A conveyor drum motor needs 4,500 of these gears a year, three to each first reduction stage, where they roll between a 24-tooth sun and a fixed 72-tooth internal ring, both module 1 at 20 degrees, the sun's teeth thinned by 0.08 mm and the ring's gaps widened by 0.12 mm. Each gear turns on a drawn-cup needle bearing, 12 mm outside and 10 mm long, whose pin stands 24 mm from the sun's axis in a carrier pocket 29 mm across and 13 mm between cheeks, with a 0.5 mm thrust washer on each cheek. The sun brings 3.7 Nm at starting and 1.27 Nm steadily at 2,780 rpm, and the stage must run for 20,000 hours in splashed oil.

A planet between these two gears needs (72 - 24) / 2 = 24 teeth, which also suits the 24 mm centre distance. I thin its teeth by 0.08 mm, so the play is 0.16 mm at the sun and 0.20 mm at the ring.

The width of 11.8 mm leaves 0.2 mm of play between the thrust washers and covers the bearing cup by 0.9 mm at each end. The bore is 11.985 mm, a press fit, because a drawn cup takes its roundness from its seat. There are 4.8 mm of steel between bore and tooth roots to hold that shape.

Tooth strength is no problem: 3.7 Nm / (3 x 0.012 m) = 103 N, and 103 / (11.8 x 0.34) = 26 MPa at the root. Wear decides the material, since the planet turns on its pin at 2,085 rpm, or 2.5 billion times in 20,000 hours. It is therefore hobbed from 16MnCr5 and case-hardened to 60 HRC, with stock left for grinding.

The part in CadQuery (millimetres):

```python
"""First planet."""

import math
import cadquery as cq

N6 = 0.015
MODULE, PRESSURE_ANGLE, BACKLASH = 1, 20, 0.08
RING_TEETH = 72
SUN_1 = 24
PLANET_1 = (RING_TEETH - SUN_1) // 2
PLANET_W = 11.8
NEEDLE_D = 12
NEEDLE_SEAT = NEEDLE_D - N6


def polar(r, angle):
    return r * math.cos(math.radians(angle)), r * math.sin(math.radians(angle))


def spaced(count, first=0):
    return [first + 360 * i / count for i in range(count)]


def flanks(teeth, inner, outer, thicker):
    """For each tooth, its rising and its falling involute between two radii."""
    pitch, pressure = MODULE * teeth / 2, math.radians(PRESSURE_ANGLE)
    base = pitch * math.cos(pressure)
    start = max(base, inner)

    def half(r):
        roll = math.acos(base / r)
        return math.degrees((math.pi * MODULE / 2 + thicker) / 2 / pitch + math.tan(pressure) - pressure - math.tan(roll) + roll)

    radii = [start + (outer - start) * (i / 4) ** 1.5 for i in range(5)]
    side = [(inner, half(start))] * (inner < base) + [(r, half(r)) for r in radii]
    return [([polar(r, a - h) for r, h in side], [polar(r, a + h) for r, h in side[::-1]]) for a in spaced(teeth)]


def midway(start, end):
    """The middle of the arc about the origin between two points."""
    angle = math.atan2(start[1] + end[1], start[0] + end[0])
    return polar(math.hypot(*start), math.degrees(angle))


def toothed(teeth):
    outline = cq.Workplane("XY").moveTo(*teeth[0][0][0])
    for (up, down), (following, _) in zip(teeth, teeth[1:] + teeth[:1]):
        outline = (
            outline.spline(up)
            .threePointArc(midway(up[-1], down[0]), down[0])
            .spline(down)
            .threePointArc(midway(down[-1], following[0]), following[0])
        )
    return outline.close()


def gear(teeth):
    return toothed(flanks(teeth, MODULE * (teeth / 2 - 1.25), tip(teeth) / 2, -BACKLASH))


def tip(teeth):
    return MODULE * (teeth + 2)


teeth = PLANET_1

planet = gear(teeth).extrude(PLANET_W)
planet = planet.faces(">Z").workplane(origin=(0, 0, PLANET_W)).hole(NEEDLE_SEAT)

result = planet
```
